A switch box on the side of a hot vacuum pump is 180 mm long, 56 mm wide and 24 mm deep, with closed ends and an open front, and this part closes that front over live 240 V tabs. Measured from the box's back and the middle of its length, M3 nuts sit in both long sides 17 mm up and 80 mm either way, and two reset buttons, 4 mm across with their tips 28 mm up, stand on the centre line at 25 mm to one end and 61.3 mm to the other. The buttons must be pressed with the box closed, the lid has to come off with a screwdriver, and 300 are made a year.

The box already has its ends, so the lid only needs a front and two sides. That is a U of 1 mm 304 sheet, laser cut and bent twice with a 1 mm inside radius; there are no corners to weld.

It is 58.4 mm wide outside, which leaves 0.2 mm a side over the box, and as long as the box at 180 mm. The sides are 14 mm deep. Their 3.6 mm screw holes lie 9 mm from the front face, clear of the bends, with 3.2 mm of metal to the edge.

With the screws in, the front face is 26 mm from the box's back. The buttons then stand 2 mm proud through 6.5 mm holes, so a finger can press them, with 1.25 mm of room all round for the box's position. A slit of 1 mm stays open over the two short ends.

CAD program (FreeCAD, mm):

```python
"""Box lid, front face down: its outside is on z = 0 and the box's back would be at z = 26.

y runs along the box from the middle of its length.
"""

import FreeCAD as App
import Part
from FreeCAD import Vector

SHEET = 1
BOX_Z = 93
BOX_W = 56
BOX_H = 180
BOX_DEPTH = 24
LID_DEPTH = 14
LID_SCREW_Y = 80
LID_SCREW_H = 17
LID_PLAY = 0.4
M3_CLEAR = 3.6
RESET_HOLE = 6.5
SWITCH_ZS = (68, 154.3)
LID_W, LID_TOP = BOX_W + 2 * SHEET + LID_PLAY, BOX_DEPTH + 2 * SHEET


def rounded_box(width, length, height, z, r):
    """A box standing on z, centred in x and y, with its two long bottom edges rounded."""
    box = Part.makeBox(width, length, height, Vector(-width / 2, -length / 2, z))
    edges = [e for e in box.Edges
             if abs(e.CenterOfMass.z - z) < 1e-6 and abs(e.CenterOfMass.x) > width / 4]
    return box.makeFillet(r, edges)


def channel(width, height, t, length):
    """A sheet bent to a U along y, with its web on z = 0; the inside radius is one thickness."""
    outside = rounded_box(width, length, height, 0, 2 * t)
    # the inside runs out past the open top and ends
    inside = rounded_box(width - 2 * t, length + 2, height, t, t)
    return outside.cut(inside)


lid = channel(LID_W, LID_DEPTH, SHEET, BOX_H)

holes = [Part.makeCylinder(RESET_HOLE / 2, SHEET + 2, Vector(0, z - BOX_Z, -1))
         for z in SWITCH_ZS]
# each screw hole goes through both side walls
holes += [Part.makeCylinder(M3_CLEAR / 2, LID_W + 2,
                            Vector(-LID_W / 2 - 1, y, LID_TOP - LID_SCREW_H), Vector(1, 0, 0))
          for y in (-LID_SCREW_Y, LID_SCREW_Y)]

result = lid.cut(holes)
Part.show(result)
```
